Each driven wheel of a 100 mm wide robot needs a hub that carries a 19 mm wide rubber tread. Measured from the gearhead's outer face, a 3 mm shaft stands out 8 mm, with a flat that leaves 2.5 mm from 1.2 mm on; the bush that carries the wheel lies within the first 3 mm behind the face. The gearhead is 13 x 12 mm with 1 mm corners, a fixed hook reaches 9.15 mm from the axis and ends 8.8 mm behind the face, the robot's side is 14.5 mm behind it, and the width limit is 10 mm in front. Stall torque is 0.47 N m on the 7.4 V pack (0.38 N m at the motor's rated 6 V), users may pull with 100 N, and 600 are made a year.

To put the tread over the bush, the hub is a cup. It is turned from 6061-T6, 22 mm wide, and starts 13.5 mm behind the gearhead's face, 1 mm off the robot's side. The tread's middle then lies 2 mm behind the face, on the bush.

The cup is 18 mm in diameter, 0.57 mm clear of the gearhead's corners. Its first 5.5 mm are bored to 19.4 mm to run round the hook. That leaves a 0.8 mm wall under the 21 mm rim, the thinnest place.

Flanges of 23.5 mm hold the tread sideways, with two ring grooves between them. An M4 set screw bears on the shaft's flat; at stall the flat's edge pushes it with 470 / 1.1 = 427 N, which the long thread carries. Its grip against a 100 N pull must be tested. Six shallow holes mark the outer face.

The model, in CadQuery:

```python
"""Hub. Its inner end lies at z = 0, 13.5 mm behind the gearhead's outer face, and z points outward along the shaft."""

from math import radians, tan
import cadquery as cq

WHEEL_W = 22
TREAD_W = 19
FLANGE_D, INNER_FLANGE_W, HUB_CHAMFER = 23.5, 2, 0.3
TREAD_END = INNER_FLANGE_W + TREAD_W
RIM_D, KEY_D, KEY_W, KEY_Z = 21, 20, 2, (7, 11)  # the rim under the tyre and two grooves that key it
CUP_D, CUP_DEPTH = 18, 14  # the hollow that takes the gearhead
MOUTH_D, MOUTH_DEPTH = 19.4, 5.5  # it is wider where it runs round the motor plate's hook
BORE_D = 3
FACE_HOLE_D, FACE_HOLE_DEPTH, FACE_HOLE_CIRCLE, FACE_HOLES = 3, 2.5, 12.8, 6
SET_SCREW_D = 4
SET_SCREW_Z = 17
SET_DRILL_D, SET_TAP_PAST, SET_DRILL_PAST = 3.3, 0.1, 1.2  # tap and drill run past the axis
DRILL_POINT = 140


def blind_hole(d, depth, point=DRILL_POINT):
    """The section of a drilled hole that ends in the drill's point."""
    return [(d / 2, -depth), (0, -depth - d / 2 / tan(radians(point / 2)))]


def turned(profile):
    """A solid about z from a section (radius, z)."""
    return cq.Workplane("XZ").polyline(profile).close().revolve(360, (0, 0), (0, 1))


def tapped_hole(thread, core, tapped, drilled):
    return turned([(0, 0), (thread / 2, 0), (thread / 2, -tapped), (core / 2, -tapped), *blind_hole(core, drilled)])


def rim_section():
    """The face that hub and tyre share, from the inner flange to the outer."""
    grooves = [corner for z in KEY_Z for corner in ((RIM_D / 2, z), (KEY_D / 2, z), (KEY_D / 2, z + KEY_W), (RIM_D / 2, z + KEY_W))]
    return [(RIM_D / 2, INNER_FLANGE_W), *grooves, (RIM_D / 2, TREAD_END)]


flange, mouth, cup, bore, c = FLANGE_D / 2, MOUTH_D / 2, CUP_D / 2, BORE_D / 2, HUB_CHAMFER
hub = turned([
    (mouth + c, 0), (flange - c, 0), (flange, c), (flange, INNER_FLANGE_W), *rim_section(), (flange, TREAD_END), (flange, WHEEL_W - c),
    (flange - c, WHEEL_W), (bore + c, WHEEL_W), (bore, WHEEL_W - c), (bore, CUP_DEPTH + c), (bore + c, CUP_DEPTH), (cup, CUP_DEPTH),
    (cup, MOUTH_DEPTH), (mouth, MOUTH_DEPTH), (mouth, c),
])

face_hole = turned([(0, 0), (FACE_HOLE_D / 2, 0), *blind_hole(FACE_HOLE_D, FACE_HOLE_DEPTH)]).val()
face_holes = (
    cq.Workplane("XY", origin=(0, 0, WHEEL_W))
    .polarArray(FACE_HOLE_CIRCLE / 2, 180 / FACE_HOLES, 360, FACE_HOLES)
    .eachpoint(lambda loc: face_hole.moved(loc), True)
)

set_screw = (
    tapped_hole(SET_SCREW_D, SET_DRILL_D, RIM_D / 2 + SET_TAP_PAST, RIM_D / 2 + SET_DRILL_PAST)
    .rotate((0, 0, 0), (0, 1, 0), 90)
    .translate((RIM_D / 2, 0, SET_SCREW_Z))
)

result = hub.cut(face_holes).cut(set_screw)
```
